This shaft turns a barrel cam in an indexing table, passing 98 N m at peak while the cam is pushed 9 kN along the axis, 55 mm off centre. From the cam's middle, the cam (52 mm bore, 16 mm keyway) reaches 85 mm each way; a tab washer and M50 x 1.5 locknut, 12.25 mm together, clamp each end and adjust the cam lengthwise; tapered-bearing cones, 40 mm bore and 19 wide, seat at 108 mm each way. At one end the shaft runs on to 168 mm, where a drive stub with a 24 mm spigot, 38 long, is pressed in. The lathe takes 300 mm of length, and 200 shafts are needed yearly.

The offset push tips the shaft with 9 x 55 = 495 N m, so I use tempered 42CrMo4 bar. At 296 mm it just fits the lathe. The socket is ground first. Journals and cam seat are then ground in one holding between centres, one in a centre hole in the short end, which the model leaves out, and one in a plug fitted to the socket, so that all run true to each other.

The cam seat is 51.98 mm and stops at 81, short of the cam's ends. The thread starts at 84, so the nuts bear on the cam and can move it either way. A 100 mm keyway takes the torque, and slots through the threads hold the washers' tabs.

The journals are 40.02 mm, for a press fit against shoulders 46 mm across. Beyond the journal the long end drops to 39.5, so its cone slides freely until it reaches its seat. The 24 mm socket is 40 deep, which leaves 2 mm behind the stub.

The model, in OpenSCAD:

```openscad
// Cam shaft.

$fn = 96;

LEAD_IN = 1;
SLIP = 0.04;  // half of it comes off the cam seat's diameter
CAM_BORE = 52;
SEAT_END = 81;
RELIEF_W = 3;
RELIEF_D = 47.6;
NUT_THREAD = 50;
THREAD_END = 99;
TAB_SLOT_W = 6.35;  // for the tab of DIN 5406 MB10
TAB_SLOT_FLOOR = 22.2;
SHOULDER_D = 46;
SHOULDER_X = 108;
TAPER_BORE = 40;
JOURNAL_D = TAPER_BORE + 0.02;  // m5
JOURNAL_END = 128;
NOSE_D = 39.5;
NOSE_END = 168;
CAM_KEY = [16, 10, 100, 6, 4.3];  // DIN 6885: width, height, length, depth in the shaft, depth in the hub
KEY_PRESS = 0.02;  // the keyways in the shafts are P9
SOCKET_D = 24;  // the drive end is a stub of its own, as the lathe takes 300
SOCKET_DEPTH = 40;

width = CAM_KEY[0] - KEY_PRESS;
length = CAM_KEY[2];
depth = CAM_KEY[3];

// One half of the cam shaft from the middle outward, as [radius, z]; nose is the last step's radius.
function shaft_half(end, nose) =
    let (seat = (CAM_BORE - SLIP / 2) / 2, relief = RELIEF_D / 2, thread = NUT_THREAD / 2, c = LEAD_IN)
    concat(
        [
            [seat, SEAT_END - c], [seat - c, SEAT_END],
            [relief, SEAT_END], [relief, SEAT_END + RELIEF_W],
            [thread, SEAT_END + RELIEF_W], [thread, THREAD_END - 1.5], [thread - 1.5, THREAD_END],
            [SHOULDER_D / 2, THREAD_END], [SHOULDER_D / 2, SHOULDER_X],
            [JOURNAL_D / 2, SHOULDER_X]
        ],
        end > JOURNAL_END ? [[JOURNAL_D / 2, JOURNAL_END], [nose, JOURNAL_END + c]] : [],
        [[nose, end - c], [nose - c, end]]
    );

function reversed(points) = [for (i = [len(points) - 1 : -1 : 0]) points[i]];

// A round-ended slot along the shaft, cut outward from its floor; spacing is between the end centres.
module slot(floor_y, z, spacing, w) {
    translate([0, floor_y, z])
        rotate([-90, 0, 0])
            linear_extrude(depth)
                hull()
                    for (way = [1, -1])
                        translate([0, way * spacing / 2])
                            circle(d = w);
}

socket = [
    [SOCKET_D / 2 + LEAD_IN, -NOSE_END],
    [SOCKET_D / 2, LEAD_IN - NOSE_END],
    [SOCKET_D / 2, SOCKET_DEPTH - NOSE_END],
    [0, SOCKET_DEPTH - NOSE_END]
];

difference() {
    rotate_extrude()
        polygon(concat(
            [[0, JOURNAL_END]],
            reversed(shaft_half(JOURNAL_END, JOURNAL_D / 2)),
            [for (p = shaft_half(NOSE_END, NOSE_D / 2)) [p[0], -p[1]]],
            socket
        ));

    // cam keyway
    slot(CAM_BORE / 2 - depth, 0, length - width, width);

    // tab slots through the nut threads
    for (way = [1, -1])
        slot(TAB_SLOT_FLOOR, way * (SEAT_END + RELIEF_W + JOURNAL_END) / 2,
             JOURNAL_END - SEAT_END - RELIEF_W, TAB_SLOT_W);
}
```
